Three copper bars must be held insulated round a 2.3 mm shaft, as a 6 mm commutator that runs at 22,000 rpm and up to 120 °C while each bar pulls outward with about 2 N. From the front of the brush track, rearward positive, the track ends at 4.3 mm; each bar is 0.5 mm thick and 4.9 mm wide, goes on 0.7 mm in front at full radius, ends behind in a toe 0.9 mm long and 2.4 mm wide that slopes 0.7 mm inward, and has a 1.6 mm wide tang forward for the winding. An insulating washer of vulcanised fibre bears at 5.2 mm, where the toes end bare, and an insulator on the rotor ends at −4.4 mm, give or take 0.5 mm, with three slots 1.4 mm wide and 1.6 mm deep that must time the commutator; 100,000 are needed a year.

Phenolic doesn't soften when hot wire hooks are closed on it, and moulding it round the bars locks them without separate rings. A collar 8.4 mm across and 1.2 mm thick closes over their front ends, and a cap covers each sloping toe, so every bar is held at both ends.

Between the bars the body lies 0.4 mm below the track. The commutator can be skimmed, and wear, without the brushes riding on phenolic.

A press fit would crack this material. The bore is therefore 2.4 mm at its narrowest, which leaves 0.05 mm all round for epoxy; draft widens this gap to 0.09 mm at the front end and 0.10 mm at the rear. Timing comes from three dogs on the front end, 1.2 mm wide and 1.6 mm long. They enter the slots by 1 mm, with 0.6 mm of space ahead, so the commutator's place on the shaft doesn't depend on the length of the rotor's iron. Draft of 0.6° on the body, collar and bore frees it from the mould; the caps and dogs, at most 1.6 mm long, are drawn straight.

The part in CadQuery (millimetres):

```python
"""Commutator sleeve. z = 0 is the rear of its collar. Moulded round the bars: the collar closes over their front ends, and a cap over each toe at the rear."""

import math
import cadquery as cq

CAN_L = 48
RIM_L = 2.6
PLATE_Z = CAN_L - RIM_L
SLIP_D = 2.4  # bore of what slides onto the shaft
WASHER_T = 0.3
END_PLAY = 0.3
BARRIER_T = 0.4
BARRIER_Z = PLATE_Z - END_PLAY - WASHER_T - BARRIER_T
POLES = 3
LAMINATIONS = 48
LAMINATION_T = 0.5
STACK_Z = 7.5
STACK_PLAY = 0.6  # room ahead of the commutator, as the rotor's iron varies in length
CHEEK_T = 0.9
SPIGOT_L = 2.4
WIRE_D = 0.62
STACK_L = LAMINATIONS * LAMINATION_T
COMM_D, TRACK_L, SEGMENT_T, SEGMENT_W, SEGMENT_H = 6, 4.3, 0.5, 4.9, 1.4
KEEPER_D, KEEPER_T, KEEPER_LAP = 8.4, 1.2, 0.7  # the collar over the bars' front ends
TOE_W, TOE_L, TOE_DROP, CAP_ARC = 2.4, 0.9, 0.7, 100  # the anchor at each bar's rear end
UNDERCUT = 0.4  # depth of the gaps between the bars
HOOK_W, HOOK_GAP, HOOK_NECK, HOOK_LEG = 1.6, WIRE_D, 1.9, 0.6
DOG_W, DOG_L, DOG_PLAY = 1.2, 1.6, 0.1  # dogs that time the commutator to the slots
COMM_Z = STACK_Z + STACK_L + CHEEK_T + SPIGOT_L + STACK_PLAY
TRACK_Z = BARRIER_Z - TOE_L - TRACK_L
DRAFT = 0.6


def sector(plane, inner, outer, start, end):
    """Part of a ring, between two angles."""
    def at(radius, angle):
        return radius * math.cos(math.radians(angle)), radius * math.sin(math.radians(angle))

    middle = (start + end) / 2
    return (
        plane.moveTo(*at(inner, start))
        .lineTo(*at(outer, start))
        .threePointArc(at(outer, middle), at(outer, end))
        .lineTo(*at(inner, end))
        .threePointArc(at(inner, middle), at(inner, start))
        .close()
    )


def straight_segment():
    """A copper bar about +x, its track from z = 0 to the rear, with a toe that slopes inward there. As it stands in the mould, before its tang is hooked over the wire."""
    outer, inner, end = COMM_D / 2, COMM_D / 2 - SEGMENT_T, TRACK_L + TOE_L
    tang = HOOK_NECK + math.pi * (HOOK_GAP + SEGMENT_T) / 2 + HOOK_LEG
    ring = (
        cq.Workplane("YZ")
        .polyline([(outer, -tang), (outer, TRACK_L), (outer - TOE_DROP, end), (inner - TOE_DROP, end), (inner, TRACK_L), (inner, -tang)])
        .close()
        .revolve(360, (0, 0, 0), (0, 1, 0))
    )
    outline = (
        cq.Workplane("YZ", origin=(outer - SEGMENT_H, 0, 0))
        .moveTo(0, -COMM_D / 2).rect(HOOK_W, COMM_D).extrude(COMM_D)
        .moveTo(0, end / 2).rect(TOE_W, end).extrude(COMM_D)
        .moveTo(0, (TRACK_L - KEEPER_LAP) / 2).rect(SEGMENT_W, TRACK_L + KEEPER_LAP).extrude(COMM_D)
    )
    return ring.intersect(outline)


r, front, rear, lean = COMM_D / 2, COMM_Z - TRACK_Z, BARRIER_Z - TRACK_Z, math.tan(math.radians(DRAFT))
bore, bar = SLIP_D / 2, straight_segment()
sleeve = (
    cq.Workplane("XZ")
    .polyline([(bore - front * lean, front), (r + (front + KEEPER_T) * lean, front), (r, -KEEPER_T), (KEEPER_D / 2 - KEEPER_T * lean, -KEEPER_T), (KEEPER_D / 2, 0),
               (r - UNDERCUT, 0), (r - UNDERCUT - rear * lean, rear), (bore + rear * lean, rear), (bore, 0)])
    .close()
    .revolve(360, (0, 0, 0), (0, 1, 0))
)
cap = sector(cq.Workplane("XY", origin=(0, 0, TRACK_L)), r - 2 * SEGMENT_T, r, -CAP_ARC / 2, CAP_ARC / 2).extrude(rear - TRACK_L)
angles = [i * 360 / POLES for i in range(POLES)]
for angle in angles:
    sleeve = sleeve.union(cap.rotate((0, 0, 0), (0, 0, 1), angle))
for angle in angles:
    sleeve = sleeve.cut(bar.rotate((0, 0, 0), (0, 0, 1), angle))
dogs = (
    cq.Workplane("XY", origin=(0, 0, front))
    .polarArray(SLIP_D / 2 + DOG_W / 2, 0, 360, POLES)
    .rect(DOG_W - DOG_PLAY, DOG_W)
    .extrude(-DOG_L)
)

result = sleeve.union(dogs)
```
